A prosthetic forearm has a battery lid that must keep rain and sweat off lithium cells, and this part seals it; 200 are needed a year. Lid and shell meet on flat faces, 104.2 x 44 mm outside, with corners of 8 mm radius in front and square corners behind. The faces are 5.7 mm wide along the front edge and 3 mm along the other three. Four round stops of 5 mm, 5.5 and 99 mm behind the front edge and 16 mm either side of the centre line, keep the faces 1 mm apart when the screws through them are tight. Around each stop the faces widen to 4.5 mm from the screw's centre. Technicians open the lid for service.

The stops fix the gap at 1 mm, so the seal has to be thicker than that and soft enough for four screws to close. I use closed-cell foam 1.5 mm thick, which the stops leave squeezed by a third.

It is one flat ring, laser-cut from sheet, so there is no joint to leak and no tool to make. The outline lies 0.3 mm inside the faces' outer edge, so the foam does not stick out of the seam, though it can be seen in the 1 mm gap. That leaves 2.7 mm of foam along the long sides. At the faces' square rear corners the foam is rounded to 4.2 mm radius and ends 2.2 mm short of the tip; the ring still runs unbroken round the stops there.

Each stop passes through a 5.2 mm hole, 0.1 mm clear all round. Towards the cells 1.9 mm of foam remains beside the hole, so water that creeps down a screw still meets a seal.

CAD program (build123d, mm):

```python
"""Box gasket. x points forwards from the wrist, so the faces' front edge is at x = -22.3; y = 0 is the centre line."""

import math
from build123d import *

FOREARM_ROWS = [(-22, 0, 27), (-48, -1, 27.5), (-76, -2.5, 28), (-104, -4, 28), (-132, -4.5, 29), (-160, -5, 31.5)]
SHELL_FRONT = 6  # wall behind the wrist ring
BOX_FRONT = -22.3
BOX_WIDTH = 44
BOX_EDGE = 8
RIM_W = 3
LID_REAR = -126.5
GASKET_T = 1.5
LID_STOP_D = 5
BOX_SCREWS = [(x, z) for x in (-27.8, -121.3) for z in (-16, 16)]
BOX_BOSS_R = 4.5
CELL_X = -58.5
RING_REAR = FOREARM_ROWS[0][0]


def lid_outline(inset):
    with BuildSketch() as outline:
        with Locations(((BOX_FRONT + LID_REAR) / 2, 0)):
            Rectangle(BOX_FRONT - LID_REAR - 2 * inset, BOX_WIDTH - 2 * inset)
        fillet(outline.vertices().group_by(Axis.X)[-1], BOX_EDGE - inset)
        fillet(outline.vertices().group_by(Axis.X)[0], BOX_BOSS_R - inset)
    return outline.sketch


def bay_outline():
    """The opening inside the rim and the screws' bosses."""
    with BuildSketch() as outline:
        add(lid_outline(RIM_W))
        with Locations((RING_REAR - SHELL_FRONT, 0)):
            Rectangle(SHELL_FRONT, BOX_WIDTH, align=(Align.MIN, Align.CENTER), mode=Mode.SUBTRACT)
        for x, z in BOX_SCREWS:
            with Locations((x + math.copysign(BOX_BOSS_R, x - CELL_X), z + math.copysign(BOX_BOSS_R, z))):
                RectangleRounded(4 * BOX_BOSS_R, 4 * BOX_BOSS_R, BOX_BOSS_R, mode=Mode.SUBTRACT)
    return outline.sketch


with BuildPart() as gasket:
    with BuildSketch():
        add(lid_outline(0.3))
        add(bay_outline(), mode=Mode.SUBTRACT)
        with Locations(*BOX_SCREWS):
            Circle(LID_STOP_D / 2 + 0.1, mode=Mode.SUBTRACT)
    extrude(amount=GASKET_T)

result = gasket.part
```
